Sheets of this shape are stacked 21.5 mm high to make the stator core of a small servo motor, with one coil on each of twelve teeth. All radii are from the shaft axis. Inside turns an eight-pole magnet 13 mm across, at up to 6,000 rpm, and a 13 mm bearing must pass through at assembly. A 0.7 mm needle winds the coils through the slot mouths, over 0.15 mm slot liners. Outside, the core is buried in a housing 27.5 mm square, with screw channels that come in to a radius of 14.2 mm at 45° and 225°; the housing needs 1.2 mm of wall everywhere. Insulator legs 1.1 mm wide lie at a radius of 12.25 mm at 45° and 225°, and a flat earth strip is welded on at 12.9 mm at 135°. The line must make 860,000 sheets a year.

At this count a progressive die is the only sensible way, in 0.5 mm M400-50A. Sheet of 0.35 mm would lose less to eddy currents, but would take about 61 strokes a core where this takes 43.

The bore is 13.6 mm, which gives the magnet a 0.3 mm gap and lets the bearing through. Slot mouths of 0.9 mm pass the needle with 0.1 mm to spare on each side.

The teeth are 1.7 mm wide. With eight poles, neighbouring teeth are a third of a cycle apart, so the ring behind them carries up to 1/√3, or 0.58, of a tooth's peak flux. To run at no higher flux density than the teeth it needs 1.7 × 0.58 = 0.98 mm. Its narrowest places, behind the slots at the middles of the four flats, have only 0.9 mm. There the density is about 8% above the teeth's, but over only half a millimetre of the ring's length, too short a stretch to cost noticeable torque. The tooth tips are about 0.5 mm thick at the flanks, no thinner than the sheet, so they punch cleanly.

A plain 26 mm circle would leave the housing under 0.8 mm at its sides. Four flats, 24.8 mm across, bring that to about 1.4 mm. Two 1.2 mm notches take the insulators' legs and align the stack, and a shallow flat at 135°, repeated at 315°, seats the earth strip.

The model, in FreeCAD:

```python
"""Lamination."""

import math
import FreeCAD as App
import Part
from FreeCAD import Vector

TIE_ANGLES = (135, 315)
SLOTS, FIRST_TOOTH = 12, 15
CORE_D, CORE_FLATS, BORE_D = 26, 24.8, 13.6  # the four flats key the core in the body, and leave it a wall
SHEET_T = 0.5
TOOTH_W, TOOTH_NECK, TOOTH_ROOT = 1.7, 7.25, 11.1  # the tooth runs from its tip's shoulders to the yoke
SLOT_MOUTH, SLOT_R = 0.9, 0.25  # a lane as wide as the mouth stays free between two coils, for a winding needle of 0.7
NOTCH_W, NOTCH_FLOOR, NOTCH_ANGLES = 1.2, 12.2, (45, 225)  # align the stack, and take the insulators' legs
EARTH_ANGLE, EARTH_FLAT = TIE_ANGLES[0], 12.9  # the earth link runs from its eye round that tie screw, along a flat of the core, to the board
TOOTH_PITCH = 360 / SLOTS
ORIGIN, AXIS = Vector(0, 0, 0), Vector(0, 0, 1)


def polar(radius, angle):
    return radius * math.cos(math.radians(angle)), radius * math.sin(math.radians(angle))


def turned(point, angle):
    return polar(math.hypot(*point), math.degrees(math.atan2(point[1], point[0])) + angle)


TOOTH_ANGLES = [FIRST_TOOTH + k * TOOTH_PITCH for k in range(SLOTS)]
SLOT_ANGLES = [angle + TOOTH_PITCH / 2 for angle in TOOTH_ANGLES]


def lane_edge(along):
    """How far from a tooth's middle the needle's lane begins."""
    half = math.radians(TOOTH_PITCH / 2)
    return (along * math.sin(half) - SLOT_MOUTH / 2) / math.cos(half)


def slot_corners(film=0):
    """The slot on +x, inside a film on its walls: from the bore along one tooth's shoulder and flank to the yoke, and back along the next tooth."""
    half = math.radians(TOOTH_PITCH / 2)
    neck, flank, root = TOOTH_NECK + film, TOOTH_W / 2 + film, TOOTH_ROOT - film
    side = [(BORE_D / 2 - SHEET_T, SLOT_MOUTH / 2), *[turned((along, -across), TOOTH_PITCH / 2) for along, across in ((neck, lane_edge(neck)), (neck, flank), (root, flank))]]
    return [*[(x, -y) for x, y in side], (root / math.cos(half), 0), *side[::-1]]


def make_slot():
    points = [Vector(x, y, 0) for x, y in slot_corners()]
    slot = Part.Face(Part.makePolygon(points + points[:1])).extrude(Vector(0, 0, SHEET_T))
    corners = [e for e in slot.Edges if e.BoundBox.ZLength > SHEET_T / 2 and abs(e.CenterOfMass.y) > SLOT_MOUTH / 2 + 0.01]
    return slot.makeFillet(SLOT_R, corners)


def make_core():
    core = Part.makeCylinder(CORE_D / 2, SHEET_T)
    flats = Part.makeBox(CORE_FLATS, CORE_FLATS, SHEET_T, Vector(-CORE_FLATS / 2, -CORE_FLATS / 2, 0))
    earth = Part.makeBox(2 * EARTH_FLAT, 2 * CORE_D, SHEET_T, Vector(-EARTH_FLAT, -CORE_D, 0))
    core = core.common(flats).common(earth.rotated(ORIGIN, AXIS, EARTH_ANGLE))
    return core.cut(Part.makeCylinder(BORE_D / 2, SHEET_T))


def notches(play=0):
    width = NOTCH_W - play
    notch = Part.makeBox(NOTCH_W, width, SHEET_T, Vector(NOTCH_FLOOR + play / 2, -width / 2, 0))
    return [notch.rotated(ORIGIN, AXIS, angle) for angle in NOTCH_ANGLES]


slot = make_slot()
sheet = make_core()
for cutter in [slot.rotated(ORIGIN, AXIS, angle) for angle in SLOT_ANGLES] + notches():
    sheet = sheet.cut(cutter)

result = sheet
Part.show(result)
```
